The bed carries a casting nozzle between two saw blades. Distances run rearward from the front cross plate's centre line; x is from the middle.

- It lies on two cross plates, 90 wide, at 0 and 654. Two M10 bolts enter the front one at x ±30, -31.
- Blade hoods close in to 136 apart. Blade flanges pass 3 below the cross plates' top face.
- Fixed jaw: M10 at x ±25, 319; 6 mm dowels at ±45, 326.
- Nut block: M8 at x ±23, 48; 6 mm dowels at ±30, 55.
- A sliding jaw's tongue, 13.85 wide, sweeps from 67 to 166. A 13.85 spigot shank moves between centres 197 and 235. Both reach 20.3 below the bed's top, where a keeper, 36 wide, and a washer hold them from below with 0.2 to 0.4 of play.
- A latch lug is welded under the bed, at x -34 to -22, from 84 to 116.
- Loads: 450 N down at 230; 2.9 kN between jaw and nut block, 16 above the bed.
- One per machine, 30 a year.

The hoods leave 136, so I make the bed 130 wide, 3 clear on each side. It is 744 long, which covers both cross plates to their outer edges.

S235 flat bar, milled from 25 thick to 20, is stiff enough: 450 N sags it by about 0.13 mm. The clamp acts 26 above the bar's middle and bends it the other way, with 75 N m. Across the slot, where 116 of width remains, that and the pull make 11 MPa. The thickness also gives the jaw screws a full thread.

One slot, 14 wide, guides both tongue and spigot. It runs from 55 to 250, so its round ends stay clear of both.

The bed is welded to the cross plates and the latch lug, and relieved. Top, slot and screw holes are then milled in one set-up, which keeps the jaws square to the travel. Turned over, the bed is milled along the slot to 20 ±0.07, so that keeper and washer neither jam nor rattle. The dowel holes are reamed last, from below through the bed into the aligned jaw and nut block.

The model, in FreeCAD:

```python
"""Carriage bed. Its front edge lies on y = 0, 45 ahead of the front cross plate's centre line, and its underside on z = 0.

Constants that end in _Y are places on the machine, from the spindles' axis.
"""

import FreeCAD as App
import Part
from FreeCAD import Vector

INNER_Y, OUTER_Y = 148, 506
CROSS_PLATE_W = 90
FRONT_Y = -390
REAR_Y = FRONT_Y + INNER_Y + OUTER_Y
BED_W, BED_T, BED_L = 130, 20, REAR_Y - FRONT_Y + CROSS_PLATE_W
BED_Y = FRONT_Y - CROSS_PLATE_W / 2
BED_BOLTS = [(x, 14) for x in (-30, 30)]
WORK_Y = -160
WORK_D = 136
JAW_T = 24
FIXED_JAW_T = 30
FIXED_JAW_HOLES = 50
JAW_PAD_T = 6
JAW_Y = WORK_Y - WORK_D / 2 - JAW_PAD_T - JAW_T / 2
FIXED_JAW_Y = WORK_Y + WORK_D / 2 + JAW_PAD_T + FIXED_JAW_T / 2
GUIDE_W = 14
LEAD = 4
THRUST_T = 4
CLAMP_Y = JAW_Y - JAW_T / 2 - THRUST_T
NUT_BLOCK_T = 24
NUT_BLOCK_HOLES = 46
NUT_SEAT = 17 * LEAD
CLAMP_NUT_RIM = 3
NUT_BLOCK_Y = CLAMP_Y - NUT_SEAT - NUT_BLOCK_T / 2
FIXED_JAW_DOWELS, NUT_BLOCK_DOWELS = ([(x, 7) for x in (-half, half)] for half in (45, 30))  # they square the clamp and carry its thrust
BED_DOWELS = [(x, at + y) for at, dowels in ((FIXED_JAW_Y, FIXED_JAW_DOWELS), (NUT_BLOCK_Y, NUT_BLOCK_DOWELS)) for x, y in dowels]
JAW_OPEN = NUT_SEAT - CLAMP_NUT_RIM
GUIDE_FROM, GUIDE_TO = JAW_Y - JAW_OPEN - JAW_T, WORK_Y + 20
GUIDE_Y = (GUIDE_FROM + GUIDE_TO) / 2
GUIDE_L = GUIDE_TO - GUIDE_FROM
CLEAR = {4: 4.5, 5: 5.5, 6: 6.6, 8: 9, 10: 11, 12: 13.5}
DOWEL_D = 6
DOWEL_HOLE = DOWEL_D - 0.02  # reamed under size, so that the pins are a press fit


def pair(spacing):
    return -spacing / 2, spacing / 2


def holes(places, d):
    return [Part.makeCylinder(d / 2, BED_T + 2, Vector(x, y, -1)) for x, y in places]


def make_slot(y, length, width):
    r = width / 2
    low, high = y - length / 2 + r, y + length / 2 - r
    edges = [
        Part.LineSegment(Vector(r, low, -1), Vector(r, high, -1)).toShape(),
        Part.Arc(Vector(r, high, -1), Vector(0, high + r, -1), Vector(-r, high, -1)).toShape(),
        Part.LineSegment(Vector(-r, high, -1), Vector(-r, low, -1)).toShape(),
        Part.Arc(Vector(-r, low, -1), Vector(0, low - r, -1), Vector(r, low, -1)).toShape(),
    ]
    return Part.Face(Part.Wire(edges)).extrude(Vector(0, 0, BED_T + 2))


def make_carriage_bed():
    piece = Part.makeBox(BED_W, BED_L, BED_T, Vector(-BED_W / 2, 0, 0))
    cuts = holes(BED_BOLTS, CLEAR[10])
    cuts += holes([(x, NUT_BLOCK_Y - BED_Y) for x in pair(NUT_BLOCK_HOLES)], 8)
    cuts += holes([(x, FIXED_JAW_Y - BED_Y) for x in pair(FIXED_JAW_HOLES)], 10)
    cuts += holes([(x, y - BED_Y) for x, y in BED_DOWELS], DOWEL_HOLE)
    # Guide slot under the clamp screw and the work
    cuts.append(make_slot(GUIDE_Y - BED_Y, GUIDE_L, GUIDE_W))
    return piece.cut(cuts)


result = make_carriage_bed()
Part.show(result)
```
